Opposed compression springs drive the crank of a switch's snap mechanism; this guide hands the force of one spring to its crank pin and keeps the spring straight. The crank pin is 5 mm thick and leaves a gap of 2.95 mm between crank and cheek; the seat pin at the other end is 44.1 mm away at rest and 37 mm at dead centre; the spring, 18 mm outside and 12 mm inside, starts 4 mm from the seat pin and is 35.1 mm long at rest and 28 mm at dead centre; the seat has a slot along the spring's axis, open at 22 mm from its pin and closed at 3.5 mm, which narrows from 6.5 × 3 to 6.2 × 2.7 mm. Two go into each of 20,000 switches a year, so 40,000, and each carries 221 to 509 N through 10,000 operations.

A gap of 2.95 mm calls for a flat part, so the guide is stamped from 2.5 mm steel, with about 0.2 mm free on each side.

Its eye, 5.3 mm wide, turns on the crank pin. At dead centre the pressure there is 509 N / (5 × 2.5 mm) = 41 MPa, which mild steel takes.

The spring rests on a shoulder 5 mm from the eye's centre, since 37 − 4 − 28 = 5. The shoulder is 17.4 mm wide, almost the spring's full width. Above it, an 11.4 mm neck centres the 12 mm spring bore.

From there a 6 mm tongue runs into the seat's slot. It carries no thrust and only keeps the two ends in line. It reaches 32.5 mm from the eye: at dead centre its tip is still 1 mm from the slot's floor, and at rest 10.4 mm of it remains inside.

The part in FreeCAD (millimetres):

```python
"""Spring guide. Its eye rides on a crank pin, its tongue slides in the seat"""

import math

import FreeCAD as App
import Part
from FreeCAD import Vector

CRANK_R = 8.5
PIN_D = 5
SEAT_Y = 45.5
SEAT_FACE = 4
SPRING_D = 18
SPRING_WIRE = 3
GUIDE_T = 2.5
GUIDE_W = 6
SHOULDER = 5


def outline(*corners):
    """A polygon of corners (x, y), or (x, y, radius) where they are round."""
    points = [Vector(c[0], c[1], 0) for c in corners]
    runs = []  # per corner: the point itself, or start, middle and end of its arc
    for i, corner in enumerate(corners):
        p = points[i]
        if len(corner) == 2:
            runs.append([p])
            continue
        r = corner[2]
        u = (points[i - 1] - p).normalize()
        v = (points[(i + 1) % len(points)] - p).normalize()
        half = u.getAngle(v) / 2
        reach = r / math.tan(half)
        middle = p + (u + v).normalize() * (r / math.sin(half) - r)
        runs.append([p + u * reach, middle, p + v * reach])

    edges = []
    for before, run in zip(runs[-1:] + runs[:-1], runs):
        edges.append(Part.makeLine(before[-1], run[0]))
        if len(run) == 3:
            edges.append(Part.Arc(*run).toShape())
    return Part.Face(Part.Wire(edges))


def mirrored(*corners):
    """The corners of a right half, followed by those of the left."""
    return [*corners, *[(-c[0], *c[1:]) for c in reversed(corners)]]


tip = SEAT_Y - CRANK_R - SEAT_FACE - 0.5
bore = SPRING_D / 2 - SPRING_WIRE - 0.3
profile = outline(*mirrored((5.2, -5.2, 5), (5.2, 0), (SPRING_D / 2 - 0.3, 2, 1), (SPRING_D / 2 - 0.3, SHOULDER, 0.5), (bore, SHOULDER), (bore, SHOULDER + 2, 1),
                            (GUIDE_W / 2, SHOULDER + 4, 1), (GUIDE_W / 2, tip, 1.3)))
guide = profile.extrude(Vector(0, 0, GUIDE_T))
guide = guide.cut(Part.makeCylinder(PIN_D / 2 + 0.15, GUIDE_T + 2, Vector(0, 0, -1)))

result = guide.translated(Vector(0, 0, -GUIDE_T / 2))
Part.show(result)
```
